Holds a 62 g camera on a gimbal's pitch motor, from one side, and must carry a payload of 85 g. Origin on the pitch axis, x right, y rear, z up.

- Camera: x -45 to 14.3, y ±12.3, z -18.5 to 22.5. A 20 mm strap round camera and cradle, centred at x = -0.5, holds it.
- Motor face: x = 17.5, looking left; 6 mm pilot, four M2 threads 3.2 deep on a 12 mm circle.
- Stop: a fixed 3 mm pin along y at x = 16.5, z = 0, its tip at y = 18.5. It must stop pitch at about 37° both ways.
- Sensor board below, 1.2 thick: M2 screws at (-39.5, 0.5) and (-39.5, 9.5); a row of pins, 6.5 long, stands 2 mm above it at (-21.5, 5). Its lead needs a cable tie near x = 13.

The gimbal's arm begins at y = 29.5. 100 a year.

A floor under the camera and a wall on the motor make an L, milled from 6061 angle so that the seat is square to the floor.

The wall is 2 mm thick. M2 x 5 screws then reach 3 mm into the motor, and their 1.1 mm heads fit the 1.2 mm between wall and camera. The wall is 28 mm wide, round in front but square behind: its straight rear edge meets the pin about 12 mm above or below the axis, so both stops are at the same angle.

The floor is 3.5 mm thick, so M2 x 4 screws through the sensor board end below the camera. An 8.5 mm hole clears the board's pins.

A rear lip, 2.5 mm high, locates the camera's back. It ends 11 mm short of the wall, to let a cutter pass. There a recess 1 mm deep takes the 0.8 mm cable tie, which would otherwise lift the camera.

The part in CadQuery (millimetres):

```python
"""Cradle. Origin on the pitch axis."""

import math
import cadquery as cq

CLEAR = {2: 2.6, 3: 3.4, 5: 5.5}  # clearance holes
CAP_PILOT = 6
CAP_BOLTS = 12
LEAD_IN = 0.3
PITCH_FACE = 17.5
CAMERA_FLOOR = -18.5
CRADLE_W, CRADLE_LEFT, CRADLE_T, CRADLE_R, CRADLE_LIP = 28, -44, 3.5, 2, (1.6, 2.5)
CRADLE_WALL, WALL_CORNER_R = 2, 1  # the wall's rear edge is straight to its top, and meets the stop pin either way
LIP_END = 4.5  # a cutter's width short of the wall
CRADLE_TIE_XY, TIE_HOLE, TIE_RECESS = (13, 7.5), 3.2, (10, 1)  # the sensor lead's tie lies in a recess under the camera
SENSOR_XY, PIN_RELIEF = (-29, 5), 8.5  # under the cradle, with a hole for its header's pins
SENSOR_HOLES, SENSOR_OUT = [(-10.5, -4.5), (-10.5, 4.5)], 7.5


def square(pitch):
    return [(sx * pitch / 2, sy * pitch / 2) for sx in (-1, 1) for sy in (-1, 1)]


def bolt_circle(d):
    """Four holes, on the diagonals."""
    return square(d / math.sqrt(2))


PITCH_SEAT = cq.Plane(origin=(PITCH_FACE, 0, 0), xDir=(0, 0, -1), normal=(-1, 0, 0))
LONG = 60  # longer than any leg
SENSOR_SCREWS = [(SENSOR_XY[0] + x, SENSOR_XY[1] - y) for x, y in SENSOR_HOLES]
SENSOR_PINS = (SENSOR_XY[0] + SENSOR_OUT, SENSOR_XY[1])
RECESS_X = PITCH_FACE - CRADLE_WALL - TIE_RECESS[0] / 2


def cradle_plate(z, t):
    """The cradle's outline, from z up to z + t."""
    return (
        cq.Workplane("XY", origin=(CRADLE_LEFT, 0, z))
        .box(PITCH_FACE - CRADLE_LEFT, CRADLE_W, t, centered=(False, True, False))
        .edges("|Z and <X")
        .fillet(CRADLE_R)
    )


floor = (
    cradle_plate(CAMERA_FLOOR - CRADLE_T, CRADLE_T)
    .copyWorkplane(cq.Workplane("XY", origin=(0, 0, CAMERA_FLOOR)))
    .pushPoints(SENSOR_SCREWS)  # M2
    .hole(2)
    .pushPoints([SENSOR_PINS])
    .hole(PIN_RELIEF)
    .pushPoints([CRADLE_TIE_XY])
    .hole(TIE_HOLE)
    .pushPoints([(RECESS_X, CRADLE_TIE_XY[1] + LONG / 2)])
    .slot2D(LONG + TIE_RECESS[0], TIE_RECESS[0], 90)
    .cutBlind(-TIE_RECESS[1])
)

# the camera's back lies on this lip
lip = cradle_plate(CAMERA_FLOOR, CRADLE_LIP[1]).intersect(
    cq.Workplane("XY", origin=(LIP_END - 2 * LONG, CRADLE_W / 2 - CRADLE_LIP[0], CAMERA_FLOOR))
    .box(2 * LONG, LONG, CRADLE_LIP[1], centered=False)
)

# half round in front and square behind
r = CRADLE_W / 2
wall = (
    cq.Workplane(PITCH_SEAT)
    .moveTo(-CAMERA_FLOOR, -r)
    .lineTo(-r + WALL_CORNER_R, -r)
    .tangentArcPoint((-r, -r + WALL_CORNER_R), relative=False)
    .lineTo(-r, 0)
    .threePointArc((-r / math.sqrt(2), r / math.sqrt(2)), (0, r))
    .lineTo(-CAMERA_FLOOR, r)
    .close()
    .pushPoints([(0, 0)])
    .circle(CAP_PILOT / 2)
    .pushPoints(bolt_circle(CAP_BOLTS))
    .circle(CLEAR[2] / 2)
    .extrude(CRADLE_WALL)
    .faces(">X")
    .edges(cq.selectors.NearestToPointSelector((PITCH_FACE, 0, 0)))
    .chamfer(LEAD_IN)
)

result = floor.union(lip).union(wall)
```
